- Hinges two flat push links to a part between them, in a hand-worked fry cutter. The same pin serves at the lever and at the carriage.
- Datum: the outer face of one link. The other link's outer face is 36 mm away.
- Each link is 4 mm thick, with an 8.1 mm hole.
- Between them sits either a cast boss 26.5 mm wide, bored 8.0 mm, or a bracket 27 mm wide with two 2.5 mm walls and 8.1 mm holes.
- Load: 4,200 N, shared by both links.
- It is never taken out, and must not squeeze the links together.
- Turns at each stroke, wet and starchy.
- 40,000 a year.

The bracket is the hard case, because its walls sit 3.75 mm inside the links' middles. Each side carries 2,100 N, which bends the pin with 7.9 Nm: 163 MPa on a 7.9 mm shank. Stainless 304 takes that, and 7.9 mm runs freely in the 8.0 mm bore.

The pin stays in for life, so it needs no thread. It is cold headed with a domed head, 11.5 mm across and 2.6 mm high, less than one and a half times the shank and easy to form.

The other end is hollow and is flared once the pin is through, to 9.4 mm across, which the 8.1 mm hole can't pass. A hollow end opens under light force, whereas hammering a solid one would swell the shank and clamp the links. The 5.5 mm hollow runs just 1 mm into the 36 mm grip, so the shank is solid wherever the bracket or boss bears on it.

CAD program (OpenSCAD, mm):

```openscad
// Link pin.

$fn = 96;

LINK_T = 4;
LINK_X = 14;
PIN_HOLE_D = 8;
PIN_PLAY = 0.1;
PIN_TAIL_D = 9.4;
PIN_TAIL_H = 3;
PIN_HEAD_D = 11.5;
PIN_HEAD_H = 2.6;
// a hollow tail flares without swelling the shank or pinching the links
PIN_HOLLOW_D = 5.5;
PIN_HOLLOW_IN = 1;
PIN_MOUTH_D = 8;
PIN_D = PIN_HOLE_D - PIN_PLAY;
PIN_GRIP = 2 * (LINK_X + LINK_T);

eps = 0.01;

// the head's dome meets its side 1 mm above the links
dome_h = PIN_HEAD_H - 1;
dome_r = (pow(PIN_HEAD_D / 2, 2) + pow(dome_h, 2)) / (2 * dome_h);
dome_a = asin(PIN_HEAD_D / 2 / dome_r);
dome_steps = 16;

module head() {
    rotate_extrude()
        polygon(concat(
            [[0, 0], [PIN_HEAD_D / 2, 0]],
            [for (i = [dome_steps:-1:0])
                let (a = dome_a * i / dome_steps)
                [dome_r * sin(a), PIN_HEAD_H - dome_r + dome_r * cos(a)]]
        ));
}

module shank() {
    translate([0, 0, -PIN_GRIP - eps])
        cylinder(d = PIN_D, h = PIN_GRIP + 2 * eps);
}

module tail() {
    translate([0, 0, -PIN_GRIP - PIN_TAIL_H])
        cylinder(d = PIN_TAIL_D, h = PIN_TAIL_H);
}

module hollow() {
    translate([0, 0, -PIN_GRIP])
        rotate_extrude()
            polygon([
                [0, PIN_HOLLOW_IN],
                [0, -PIN_TAIL_H - eps],
                [PIN_MOUTH_D / 2, -PIN_TAIL_H - eps],
                [PIN_MOUTH_D / 2, -PIN_TAIL_H],
                [PIN_HOLLOW_D / 2, 0],
                [PIN_HOLLOW_D / 2, PIN_HOLLOW_IN]
            ]);
}

difference() {
    union() {
        head();
        shank();
        tail();
    }
    hollow();
}
```
